Background: in a robot's swivelling wheel unit, an upright shaft drives a horizontal axle at 1:1. This gear sits at the shaft's foot, and also keeps the unit from falling off when the robot is lifted.

Datum: the point where the two axes cross.

- Mating gear: straight bevel, 13 teeth, module 0.6, at 90°; glass-filled PA6. Its teeth span 2.5 to 4.5 mm from the datum.
- Shaft: 2.5 mm with a knurl. Its foot is 2.5 mm up, and a 3 mm shoulder is 10.15 mm up.
- The unit's roof is 10.6 mm up, with a 3.2 mm hole round the shaft. It may drop by 0.45 mm and then must rest on this gear.
- Walls stand 4.7 mm to either side.
- Torque: 11 mN m in running, 97 mN m when the robot is shoved against its locked drive.
- 200,000 a year, greased.

At 97 mN m the teeth see 97/3.5 = 28 N at their mean radius. On a module this small that is about 60 MPa at the root, too near the limit of a plain plastic that must also grip a knurl with thin walls. Zinc carries it with a wide margin, runs well on glass-filled PA6, and die casting gives finished teeth at this volume.

The gear matches its mate: 13 straight teeth on a 45° cone. Its outer rim is cylindrical, 8.6 mm across, so that it leaves the die and clears the walls.

Above the teeth a collar rises to the shaft's shoulder, 10.15 mm up. It is 5.2 mm across at the top, so the roof with its 3.2 mm hole cannot pass it. That leaves the 0.45 mm of end play.

The bore is 2.48 mm and runs the full 7.65 mm, so the press fit has length to carry the torque. Its lead-in is only 0.15 mm, so its mouth is 2.78 mm and the 3 mm shoulder bears on a flat ring 0.11 mm wide. A lead-in of 0.3 mm would open to 3.08 mm and leave the shoulder no flat to stop on: it would sink 0.04 mm into the cone and cut the end play to 0.41 mm. Tumbling takes off the gate's trace and burrs.

The model, in build123d:

```python
"""Pinion."""

import math
from functools import cache
from build123d import *

DRAFT = 1
FINE = 0.6  # draft of ribs, bosses and bores
SNUG = 0.02  # a moulded seat is so much under its shaft; the shaft's knurl bites deeper, and what has none is shut in
SEAT = 2.5
WHEEL_D = 20
AXLE_Z = WHEEL_D / 2
TURRET_TOP, TURRET_WALL = 22, 1.4
TURRET_FLOAT = 0.45
MODULE = 0.5
PRESSURE_ANGLE = 20
BACKLASH = 0.04
MITRE_MODULE, MITRE_TEETH = 0.6, 13  # pinion and crown gear
MITRE_TOE = 2.5
MITRE_BACK = 4.5
PINION_TOP = TURRET_TOP - TURRET_WALL - TURRET_FLOAT


def polar(r, bearing, centre=(0, 0)):
    return centre[0] + r * math.cos(math.radians(bearing)), centre[1] + r * math.sin(math.radians(bearing))


def boss(places, d, z0, z1, draft=FINE, mode=Mode.ADD, flare=0):
    """Round posts, d across at z0, that narrow toward z1; flare is a 45 degree chamfer at z0."""
    r, tip = d / 2, d / 2 - abs(z1 - z0) * math.tan(math.radians(draft))
    foot = [(r + flare, z0), (r, z0 + math.copysign(flare, z1 - z0))] if flare else [(r, z0)]
    section = Face(Wire.make_polygon([(x, 0, z) for x, z in ((0, z0), *foot, (tip, z1), (0, z1))]))
    add([Solid.revolve(section, 360, Axis.Z).translate((*p, 0)) for p in places], mode=mode)


def bore(places, d, z0, z1, draft=0, lead_in=0):
    """Cored holes, d across at the mouth z0."""
    boss(places, d, z0, z1, draft, Mode.SUBTRACT, lead_in)


def turned(points, mode=Mode.ADD):
    """A body of revolution about z through (radius, height) points."""
    with BuildSketch(Plane.XZ) as s:
        Polygon(*points, align=None)
    revolve(s.sketch, Axis.Z, mode=mode)


ORIGIN = [(0, 0)]


def involute(angle):
    return math.tan(angle) - angle


def half_tooth(teeth, r, module=MODULE):
    """Half the angle that a tooth covers at radius r, in radians."""
    pitch, alpha = module * teeth / 2, math.radians(PRESSURE_ANGLE)
    return (math.pi * module / 2 - BACKLASH) / (2 * pitch) + involute(alpha) - involute(math.acos(min(1, pitch * math.cos(alpha) / r)))


@cache
def mitre_blank():
    """Straight bevel teeth on a 45 degree cone whose apex is the origin, with a tooth on +x; the rim is cylindrical, so that it leaves its mould."""
    m, lean = MITRE_MODULE, math.sqrt(0.5)
    pitch, virtual = m * MITRE_TEETH / 2, MITRE_TEETH / lean
    cone = pitch / lean
    flank = [polar(cone + h * m, math.degrees(half_tooth(virtual, cone + h * m, m)), (-cone, 0)) for h in (-0.55, 0.2, 1)]
    other, foot = [(x, -y) for x, y in flank], (-1.7 * m, flank[0][1] + 0.02)
    with BuildSketch() as profile:
        with BuildLine():
            ThreePointArc(*flank)
            ThreePointArc(*other)
            Line(flank[2], other[2])
            Polyline(flank[0], foot, (foot[0], -foot[1]), other[0])
        make_face()
    with BuildPart() as tooth:
        for part in (0.45, 1.3):
            with BuildSketch(Plane((part * pitch, 0, part * pitch), x_dir=(1, 0, -1), z_dir=(1, 0, 1))):
                add(scale(profile.sketch, part, about=(0, 0, 0), mode=Mode.PRIVATE))
        loft(ruled=True)
    root = (pitch - 1.25 * m * lean) / (pitch + 1.25 * m * lean)
    with BuildPart() as gear:
        turned([(0, 1), (root, 1), (7 * root, 7), (0, 7)])
        with PolarLocations(0, MITRE_TEETH):
            add(tooth.part)
        boss(ORIGIN, 2 * (pitch + m * lean), MITRE_BACK, MITRE_TOE, DRAFT, Mode.INTERSECT)
    return gear.part


@cache
def make_pinion():
    """Zinc, on a glass-filled crown gear: the locked drive holds, so these teeth take the whole shove of a hand."""
    top = PINION_TOP - AXLE_Z
    with BuildPart() as gear:
        add(mitre_blank())
        boss(ORIGIN, 5.4, MITRE_BACK, top, DRAFT)  # thrust collar: it keeps the turret from dropping
        bore(ORIGIN, SEAT - SNUG, top, MITRE_TOE, lead_in=0.15)  # small, so that the shaft's 3 mm shoulder stops on a flat
    return gear.part


result = make_pinion()
```
